This is the frame of a cheap clamp that hangs a burette on a stand rod; 50,000 are needed a year. From the jaw pivot, x runs toward the rod, y along it and z toward the user. The 10 to 14 mm rod passes at x = 60.5, behind z = 0, and an M6 bolt in a square nut (10 × 5.2 mm) pushes it backward with up to 890 N. The bolt's knob has a 14.6 mm hub, which stops on the face at z = 12.8.

Two rubber sleeves, bore 7 mm and 16 mm deep, sit at (-13.5, ±50) with their ends at z = 9 and take 17 N each from the glass. Two levers with 10.45 mm bores fill z = -17.5 to 8.5 at the pivot (beyond z = 5 only with a 15 mm collar), held by a 15 mm washer and a 4.8 mm tapping screw. Their arms (z = -2 to 5) leave on the jaw side within 35 mm of the pivot, and rest against a face through (0.4, ±30) and (-2.1, ±35). Fully open, lugs on them (z = 5 to 7.8) stop on the inside of the jaw-side wall. Expect water, ethanol and bleach; keep it light.

Bleach, low weight and 50,000 a year point to injection-moulded PP. I make a 2.5 mm shell open to the back, with 1.5 mm ribs crossed in the stem and two in each fork arm against twist.

The 890 N sets the rod end. An open hook would bend, so two closed bands, each about 4 mm thick, carry the load on both sides of the rod. One side slide forms the way through both. Its 90° V has no draft, because it sets the clamp square. The nut is pressed in from behind into a 9.9 mm pocket, and the thrust seats it on a 3.5 mm floor at 890 / 68 = 13 MPa.

The levers turn on a 10.2 mm stud with a 3.9 mm pilot hole for the screw. A window lets their arms out through the front wall only; the rear wall stays whole, because they rest on it. The sleeve posts are 7.6 mm across, which stretches the sleeves by 0.6 mm, and cored to keep their walls even.

CAD program (build123d, mm):

```python
"""Body."""

from math import asin, cos, degrees, radians, sin, tan
from build123d import *

WALL, DRAFT, BORE_DRAFT = 2.5, 1, 0.5
ROOT_R, LEAD_IN = 0.6, 0.6  # in inside corners, and where pieces go together
END_PLAY = 0.2
GAP = 0.5
POST_X, POST_Y, TIP_R = -13.5, 50, 6
STEM_W, STEM_END, CORNER_R, EDGE_R = 30, 80, 2.5, 1.5
FORK_ANGLE, FORK_R, NOTCH_R = 26.5, 29, 8
FRONT_ANGLE = degrees(asin(TIP_R / POST_Y))
RIDGE_Z, RIDGE_R, ROOF_ANGLE = 12.8, 3, 5
SEAT_D, SEAT_Z = 10.8, 9
POST_D, POST_H, POST_BORE = 7.6, 15, 3.2
WINDOW_R, WINDOW_X, WINDOW_CORNER_R = 35, -10, 1.5  # the levers' way through the front wall
RING_D, RIB_T, BRACE_X, BRACE_ANGLE = 19, 1.5, 34.5, 48
FORK_RIBS = [((-17, 32.5), (0, 37.5)), ((-17, 45), (-1, 36))]
STUD_D, PILOT_D = 10.2, 3.9
ROD_X = 60.5
MOUNT_X, MOUNT_KNEE_X, MOUNT_H, MOUNT_W, MOUNT_SLOPE = 53, 65, 31, 19, 35
BULKHEAD_X, MOUNT_BEND_Z, MOUNT_SLOT = 46.5, -16, 10.2
THROAT_W, VEE_DEPTH, VEE_SLOPE, THROAT_LEAD_IN = 16.8, 19.8, 45, 0.8
NUT_FLOOR, NUT_WALL, NUT_GRIP, BOLT_HOLE = 3.5, 2, 0.1, 6.4
LEVER_T = 7
LEVER_Z = -2  # their backs stand behind the body's rim
DRUM_H = 15.5
STUD_END = LEVER_Z - DRUM_H - END_PLAY
KNOB_HUB_D = 14.6
NUT_AF, NUT_H, NUT_CORNER_R = 10, 5.2, 0.5  # DIN 557 M6
NUT_Z = RIDGE_Z - NUT_FLOOR - NUT_H
UP = (Align.CENTER, Align.CENTER, Align.MIN)
DOWN = (Align.CENTER, Align.CENTER, Align.MAX)


def polar(r, angle, x=0, y=0):
    return x + r * cos(radians(angle)), y + r * sin(radians(angle))


def rise(run, angle):
    return run * tan(radians(angle))


def front(y, gap=0):
    """A point on the fork's front edge, or gap ahead of it."""
    return POST_X - rise(y, FRONT_ANGLE) - gap, y


def rounded(*corners):
    """A face from corners (x, y, radius)."""
    with BuildSketch() as sketch:
        Polygon(*[corner[:2] for corner in corners], align=None)
        for x, y, r in corners:
            if r:
                fillet(sketch.vertices().sort_by_distance((x, y, 0))[0], r)
    return sketch.sketch


def drafted(outline, height, angle=DRAFT):
    """An outline drawn up or down from z = 0 with draft."""
    with BuildPart() as prism:
        extrude(outline, height, dir=(0, 0, 1))
        draft(prism.faces().filter_by(lambda face: abs(face.normal_at().Z) < 0.1), Plane.XY, angle if height > 0 else -angle)
    return prism.part


def pin(d, height, angle=BORE_DRAFT, tip=0):
    """A round with draft, up or down from z = 0; tip: a chamfer at its free end."""
    with BuildPart() as part:
        Cone(d / 2, d / 2 - rise(abs(height), angle), abs(height), rotation=(180 * (height < 0), 0, 0), align=UP)
        if tip:
            chamfer(part.edges().filter_by(GeomType.CIRCLE).sort_by(SortBy.RADIUS)[0], tip)
    return part.part


def post(seat_d, seat_h):
    """A sleeve's post on its round seat."""
    with BuildPart() as part:
        add(pin(seat_d, seat_h, DRAFT))
        with Locations((0, 0, seat_h)):
            add(pin(POST_D, POST_H))
        fillet(part.edges().filter_by(GeomType.CIRCLE).sort_by(SortBy.RADIUS)[:2], ROOT_R)
    return part.part


def fork_outline():
    ahead, behind = polar(TIP_R, 180 + FRONT_ANGLE, POST_X, POST_Y), polar(TIP_R, FORK_ANGLE, POST_X, POST_Y)
    root = (behind[0] + rise(behind[1] - STEM_W / 2, FORK_ANGLE), STEM_W / 2)
    with BuildSketch() as outline:
        with BuildLine():
            FilletPolyline(behind, root, (STEM_END, STEM_W / 2), (STEM_END, 0), radius=(FORK_R, CORNER_R))
            ThreePointArc(behind, (POST_X, POST_Y + TIP_R), ahead)
            Polyline(ahead, front(0), (STEM_END, 0))
        make_face()
        mirror(about=Plane.XZ)
        fillet(outline.vertices().sort_by_distance(front(0))[0], NOTCH_R)
    return outline.sketch


def roofed(outline, ridge, edge_r):
    """An outline drawn up to a shallow roof with a rounded edge."""
    span = POST_Y + 2 * TIP_R
    eaves = ridge - rise(span, ROOF_ANGLE)
    with BuildPart() as block:
        add(drafted(outline, ridge + 1))
        with BuildSketch(Plane.YZ):
            add(rounded((-span, -1, 0), (span, -1, 0), (span, eaves, 0), (0, ridge, RIDGE_R), (-span, eaves, 0)))
        extrude(amount=STEM_END + 1, both=True, mode=Mode.INTERSECT)
        walls = block.faces().filter_by(lambda face: abs(face.normal_at().Z) < 0.1)
        fillet([edge for edge in walls.edges() if edge.bounding_box().min.Z > WALL], edge_r)
    return block.part


def body_front():
    """The body's outer form, before it is cored from behind."""
    with BuildPart() as body:
        add(roofed(fork_outline(), RIDGE_Z, EDGE_R))
        with Locations((POST_X, POST_Y, SEAT_Z - WALL), (POST_X, -POST_Y, SEAT_Z - WALL)):
            add(post(SEAT_D, WALL))
        with Locations((ROD_X, 0, RIDGE_Z)):  # the knob's stop and the bolt's way to the nut
            Cylinder(KNOB_HUB_D / 2, 1, align=DOWN)
            add(pin(BOLT_HOLE, -NUT_FLOOR, DRAFT), mode=Mode.SUBTRACT)
    return body.part


def throat_section(depth, wider=0):
    """The throat so far above its lower mouth. Only its V has no draft, since it sets the rod square."""
    taper = rise(max(depth, 0), BORE_DRAFT)
    half, apex = THROAT_W / 2 - taper + wider, -VEE_DEPTH - wider / cos(radians(VEE_SLOPE))
    side = apex + rise(half, VEE_SLOPE)
    section = rounded((-half, -taper, 2.5), (-half, side, 5), (0, apex, 4 + wider), (half, side, 5), (half, -taper, 2.5))
    return Plane.XZ * Pos(ROD_X, 0, MOUNT_W / 2 - depth) * section


def throat(outside):
    """The rod's way through the stirrup, with a lead-in at its lower mouth."""
    with BuildPart() as way:
        loft([throat_section(-outside, THROAT_LEAD_IN), throat_section(0, THROAT_LEAD_IN),
              throat_section(THROAT_LEAD_IN), throat_section(MOUNT_W + 1)], ruled=True)
    return way.part


def stirrup():
    """Two closed bands round the rod, which run on as ribs under the stem's face."""
    top, end = RIDGE_Z - WALL, STEM_END - GAP
    knee, lean = rise(STEM_END - MOUNT_KNEE_X, MOUNT_SLOPE) - MOUNT_H, rise(top, BORE_DRAFT)
    with BuildSketch() as slot, Locations((end - WALL, 0)):
        RectangleRounded(STEM_END, MOUNT_SLOT - 2 * lean, ROOT_R, align=(Align.MAX, Align.CENTER))
    with BuildPart() as bands:
        with BuildSketch(Plane.YZ), Locations((0, top)):
            Trapezoid(MOUNT_W + 2 * lean, top + MOUNT_H + 1, 90 - BORE_DRAFT, rotation=180, align=(Align.CENTER, Align.MIN))
        extrude(amount=STEM_END)
        with BuildSketch(Plane.XZ):
            add(rounded((BULKHEAD_X, top, 0), (BULKHEAD_X + rise(top - MOUNT_BEND_Z, DRAFT), MOUNT_BEND_Z, 8), (MOUNT_X, -MOUNT_H, 1.5),
                        (MOUNT_KNEE_X, -MOUNT_H, 6), (end - rise(top - knee, DRAFT), knee, 6), (end, top, 0)))
        extrude(amount=MOUNT_W, both=True, mode=Mode.INTERSECT)
        with Locations((0, 0, top)):
            add(drafted(slot.sketch, -top - MOUNT_H - 1, -BORE_DRAFT), mode=Mode.SUBTRACT)
        with Locations((STEM_END, 0, MOUNT_BEND_Z)):  # the web between the bands ends here
            Box(4 * WALL, MOUNT_SLOT - 2 * rise(MOUNT_BEND_Z, BORE_DRAFT), MOUNT_H, align=DOWN, mode=Mode.SUBTRACT)
        add(throat(1), mode=Mode.SUBTRACT)
    return bands.part


def rib(start, end):
    """It stands on the ceiling and ends just short of the rim."""
    with BuildSketch() as line:
        SlotArc(Edge.make_line(start, end), RIB_T - 2 * rise(RIDGE_Z - WALL, BORE_DRAFT))
    return Pos(0, 0, GAP) * drafted(line.sketch, RIDGE_Z, -BORE_DRAFT)


def nut_seat():
    """The nut goes in between the stirrup's bands and is pressed into this pocket."""
    with BuildSketch() as outline:
        Rectangle(NUT_AF + 2 * NUT_WALL, NUT_AF + 2 * NUT_WALL)
    with BuildPart() as seat:
        add(drafted(outline.sketch, RIDGE_Z, -BORE_DRAFT))
        with BuildSketch():
            RectangleRounded(NUT_AF - NUT_GRIP, NUT_AF - NUT_GRIP, NUT_CORNER_R)
        extrude(amount=NUT_H + LEAD_IN, mode=Mode.SUBTRACT)
        chamfer(seat.faces().sort_by(Axis.Z)[0].inner_wires()[0].edges(), LEAD_IN)
    return Pos(ROD_X, 0, NUT_Z - LEAD_IN) * seat.part


def hollow():
    """The room behind the body's face, between its ribs."""
    reach, thrust_z = (STEM_W - WALL) / 2, LEVER_Z + LEVER_T + END_PLAY
    run = reach / tan(radians(BRACE_ANGLE))
    with BuildSketch() as outline:
        add(fork_outline())
        offset(amount=-WALL)
    with BuildPart() as room:
        add(roofed(outline.sketch, RIDGE_Z - WALL, ROOT_R))
        for way in (1, -1):  # crossed ribs keep the stem and the fork's arms from twisting
            add(rib((BRACE_X - run, way * reach), (BRACE_X + run, -way * reach)), mode=Mode.SUBTRACT)
            for (x0, y0), (x1, y1) in FORK_RIBS:
                add(rib((x0, way * y0), (x1, way * y1)), mode=Mode.SUBTRACT)
        add(rib((BULKHEAD_X, -reach), (BULKHEAD_X, reach)), mode=Mode.SUBTRACT)
        add(nut_seat(), mode=Mode.SUBTRACT)
        with BuildSketch(Plane.XY.offset(thrust_z)):  # the upper lever's thrust ring, and its rib
            Circle(RING_D / 2)
            Rectangle(BRACE_X, RIB_T, align=(Align.MIN, Align.CENTER))
            Circle(RING_D / 2 - RIB_T, mode=Mode.SUBTRACT)
        extrude(amount=RIDGE_Z - thrust_z, taper=-BORE_DRAFT, mode=Mode.SUBTRACT)
    return room.part


ceiling = RIDGE_Z - WALL
with BuildPart() as window:  # it opens the front wall only
    add(pin(2 * WINDOW_R, LEVER_Z + LEVER_T + GAP, DRAFT))
    fillet(window.edges().sort_by(Axis.Z)[-1], WINDOW_CORNER_R)
    split(bisect_by=Plane.YZ.offset(WINDOW_X), keep=Keep.BOTTOM)
with BuildPart() as body:
    add(body_front())
    add(hollow(), mode=Mode.SUBTRACT)
    add(window.part, mode=Mode.SUBTRACT)
    with Locations((0, 0, ceiling)):  # the pivot stud
        add(pin(STUD_D + 2 * rise(ceiling - LEVER_Z, BORE_DRAFT), STUD_END - ceiling, tip=LEAD_IN))
    fillet(body.edges(Select.NEW), ROOT_R)
    with Locations((0, 0, STUD_END)):
        add(pin(PILOT_D, ceiling - STUD_END - ROOT_R), mode=Mode.SUBTRACT)
        add(pin(PILOT_D + 2 * LEAD_IN, 2 * LEAD_IN, 45), mode=Mode.SUBTRACT)
    with Locations((POST_X, POST_Y), (POST_X, -POST_Y)):
        add(pin(POST_BORE, SEAT_Z + POST_H), mode=Mode.SUBTRACT)
    add(stirrup())

result = body.part
```
